This part holds the front end of a peristaltic rotor from one side, so that a tube cassette can be loaded from below without threading. Origin on the rotor's axis at the pump body's front face: x right, z up, y forward.

- Body: M4 screws at (x, z) 24/-6.5 and 41/-6.5, 3 mm dowels at 21/-15.5 and 43/-15.5.
- Rotor discs: radius 16.5, y 11 to 95.
- The cassette's holder needs a space 78 x 10 under z -10, with half-round ends of radius 4.2, entered from the right and centred at y 53. The tubes then pull it left with 50 N.
- The bearing nose bolts to a face at x 17, y 106.5: M4 at z 14 and -15, dowels at z 8 and -9.
- The shut tensioner lies at z -2, back from y 99; its front edge is bent up with an outside radius of 2.4.
- A latch, 5.8 thick, rocks 10° on an M3 shoulder screw at y 101, z -8.5, on a face at x 47. Its 3.6 mm spring needs a seat.
- A lid rests at z 18, y 107, with up to 50 N.

Splashed with buffer; 500 a year.

Everything hangs from the body's face, so the part is a cantilever: a bridge 112 mm long and 30 mm wide, with an upright block at its front end. It is milled from one block of 6061 aluminium, because a joint between bridge and block would add play at the bearing.

The left face at x 17 clears the rotor discs by 0.5 mm. The bay is cut from below, 10 mm high, with a groove at each end for the holder. Both grooves stop 4 mm short of the left face, and these shoulders take the tubes' 50 N.

Over the bay 8 mm of metal remains under the tensioner. With 50 N on the block, the stress there is 50 x 89 / 320 = 14 MPa and the front end drops about 0.13 mm.

A small lug on the right, below the latch's pivot, has a 4.1 mm pocket for the spring and stops the latch both ways. The block's top at z 18 carries the lid.

The model, in CadQuery:

```python
"""Pump frame. The front block and the bridge that carries it. The bay is open below, so the cassette passes under bridge and rotor; its middle holder slides into the grooves from the right, up to two shoulders.

Here y runs to the rear, and the pump body's front face lies at y 101: the brief's y is 101 minus this one. x and z are the brief's."""

import cadquery as cq

PITCH = {2.5: 0.45, 3: 0.5, 4: 0.7}  # ISO coarse threads
DOWEL_SEAT, PRESS, SLIP = 6, 0.02, 0.02  # depth of a dowel; a reamed hole under and over its pin

BODY_FRONT = 101
BLOCK_FRONT, BLOCK_LEFT, BLOCK_RIGHT, BLOCK_BOTTOM, BLOCK_TOP = -11, 17, 47, -20, 18
DISC_Y = (9, 48, 87)
TENSIONER_Z = -2
BAY, BAY_R, BAY_STOP = (78, 10), 4.2, 4  # under the bridge, for the cassette's middle holder: width and height, its end grooves, and the shoulders that take the tubes' pull
LATCH_AT = (0, -8.5)
LATCH_LUG = (4, 9, -13, 54)  # front, rear, top and end of the frame's lug, which seats the spring and stops the latch both ways
LATCH_SPRING = (50, -3, 7, -16.5)  # x, from y, to y, z
NOSE_SEATS = [(BLOCK_FRONT / 2, 14), (BLOCK_FRONT / 2, -15)]
NOSE_DOWELS = [(BLOCK_FRONT / 2, 8), (BLOCK_FRONT / 2, -9)]
BRIDGE_SEATS = [(24, -6.5), (41, -6.5)]
BRIDGE_DOWELS = [(21, -15.5), (43, -15.5)]


def bore(face, points, d, depth):
    """Round cutters on a workplane that looks into the material."""
    return face.pushPoints(points).circle(d / 2).extrude(depth)


def tapped(face, points, size, depth):
    """A blind thread, drilled three pitches deeper."""
    drill = bore(face, points, round(size - PITCH[size], 2), depth + 3 * PITCH[size])
    return bore(face, points, size, depth).union(drill)


def reamed(face, points, d, depth):
    """A blind dowel hole; its drill goes a little deeper than the reamer."""
    drill = bore(face, points, round(d - 0.2, 1), depth + 1)
    return bore(face, points, d, depth).union(drill)


LATCH_COIL = dict(outer=3.6, wire=0.5, fitted=LATCH_SPRING[2] - LATCH_SPRING[1], free=13, coils=9)

near, far, roof = DISC_Y[1] - BAY[0] / 2, DISC_Y[1] + BAY[0] / 2, BLOCK_BOTTOM + BAY[1]

frame = (
    cq.Workplane("YZ", origin=(BLOCK_LEFT, 0, 0))
    .polyline([
        (BLOCK_FRONT, BLOCK_BOTTOM),
        (near + BAY_R, BLOCK_BOTTOM),
        (near + BAY_R, roof),
        (far - BAY_R, roof),
        (far - BAY_R, BLOCK_BOTTOM),
        (BODY_FRONT, BLOCK_BOTTOM),
        (BODY_FRONT, TENSIONER_Z),
        (0, TENSIONER_Z),
        (0, BLOCK_TOP),
        (BLOCK_FRONT, BLOCK_TOP),
    ])
    .close()
    .extrude(BLOCK_RIGHT - BLOCK_LEFT)
)
for y, z, radius in [
    (near + BAY_R, roof, BAY_R),
    (far - BAY_R, roof, BAY_R),
    (0, TENSIONER_Z, 4.2),
    (0, BLOCK_TOP, 2),
    (BLOCK_FRONT, BLOCK_TOP, 3),
]:
    corner = cq.selectors.NearestToPointSelector(((BLOCK_LEFT + BLOCK_RIGHT) / 2, y, z))
    frame = frame.edges(corner).fillet(radius)

grooves = (
    cq.Workplane("YZ", origin=(BLOCK_LEFT + BAY_STOP, DISC_Y[1], roof - BAY_R))
    .slot2D(BAY[0], 2 * BAY_R)
    .extrude(BLOCK_RIGHT - BLOCK_LEFT - BAY_STOP)
)
lug = cq.Workplane(origin=(BLOCK_RIGHT, LATCH_LUG[0], BLOCK_BOTTOM)).box(
    LATCH_LUG[3] - BLOCK_RIGHT, LATCH_LUG[1] - LATCH_LUG[0], LATCH_LUG[2] - BLOCK_BOTTOM, centered=False
)
frame = frame.cut(grooves).union(lug)

spring_seat = cq.Workplane("ZX", origin=(LATCH_SPRING[0], LATCH_LUG[0], LATCH_SPRING[3]))
latch_pivot = cq.Workplane("ZY", origin=(BLOCK_RIGHT, *LATCH_AT))
left_face = cq.Workplane("YZ", origin=(BLOCK_LEFT, 0, 0))
rear_face = cq.Workplane("XZ", origin=(0, BODY_FRONT, 0))

result = (
    frame
    .cut(bore(spring_seat, [(0, 0)], LATCH_COIL["outer"] + 0.5, LATCH_SPRING[2] - LATCH_LUG[0]))
    .cut(tapped(latch_pivot, [(0, 0)], 3, 8))
    .cut(tapped(left_face, NOSE_SEATS, 4, 10))
    .cut(reamed(left_face, NOSE_DOWELS, 3 - PRESS, DOWEL_SEAT))
    .cut(tapped(rear_face, BRIDGE_SEATS, 4, 11))
    .cut(reamed(rear_face, BRIDGE_DOWELS, 3 + SLIP, 5))
)
```
